A light barrier stands on a round steel mast beside a conveyor and looks at a reflector 2.1 m away. The mast needs a holder on the conveyor's front beam.

Sizes are from the beam's flat face and the mast's axis.
- The mast is 20 mm in diameter, upright, with its axis 35 in front of the face. Higher up, a flared pallet guide passes behind it.
- The beam's wall is 6 thick and can be tapped; behind it run chains, so nothing may stand out inside.
- A guide post begins 60 to one side of the axis; the vehicle's edge is 82 to the other.
- The mast must turn and slide for aiming, then stay put.
- It reaches about 300 above the holder's middle; a knock of 50 N at its top must not loosen it.
- Dry hall, 40 a year.

A solid block is enough, so I saw it from aluminium flat bar, 50 × 54 × 25 mm, then drill, tap and anodise it.

The mast stands in a 20.5 mm hole, 35 mm from the beam. An M6 set screw from the front presses on it through 8.75 mm of thread. Loosening that one screw frees both height and direction for aiming.

Two 6.6 mm holes, 34 mm apart, run through the full depth on either side of the mast. M6 × 60 screws pass the 54 mm block and end flush with the back of the 6 mm wall, clear of the chains.

A knock of 50 N at 300 mm gives 15 N m. Over half the block's height, 12.5 mm, the two screws share 1.2 kN, which is light work for M6. At 25 mm to each side, the block stays well clear of the post.

The part in FreeCAD (millimetres):

```python
"""Mast clamp."""

import FreeCAD as App
import Part
from FreeCAD import Vector

AHEAD = Vector(0, -1, 0)
UP = Vector(0, 0, 1)

STRAND_YS = (1060, 3210)
BEAM_HALF = 50
BEAM_FRONT = STRAND_YS[0] - BEAM_HALF
MAST_Y = 975
MAST_D = 20
CLAMP = (50, 54, 25)
CLEAR = {3: 3.4, 4: 4.5, 5: 5.5, 6: 6.6, 8: 9, 10: 11, 12: 13.5}


def drill(shape, points, way, d, depth, start=0):
    """Holes down the screws' axes, from start to depth under their heads."""
    holes = [Part.makeCylinder(d / 2, depth - start, p - way * start, -way) for p in points]
    return shape.cut(holes)


w, deep, high = CLAMP
clamp = Part.makeBox(w, deep, high, Vector(-w / 2, -deep, 0))
clamp = drill(clamp, [Vector(0, MAST_Y - BEAM_FRONT, high)], UP, MAST_D + 0.5, high)
clamp = drill(clamp, [Vector(x, -deep, high / 2) for x in (-17, 17)], AHEAD, CLEAR[6], deep)
clamp = drill(clamp, [Vector(0, -deep, high / 2)], AHEAD, 6, deep + MAST_Y - BEAM_FRONT)

result = clamp.removeSplitter()
Part.show(result)
```
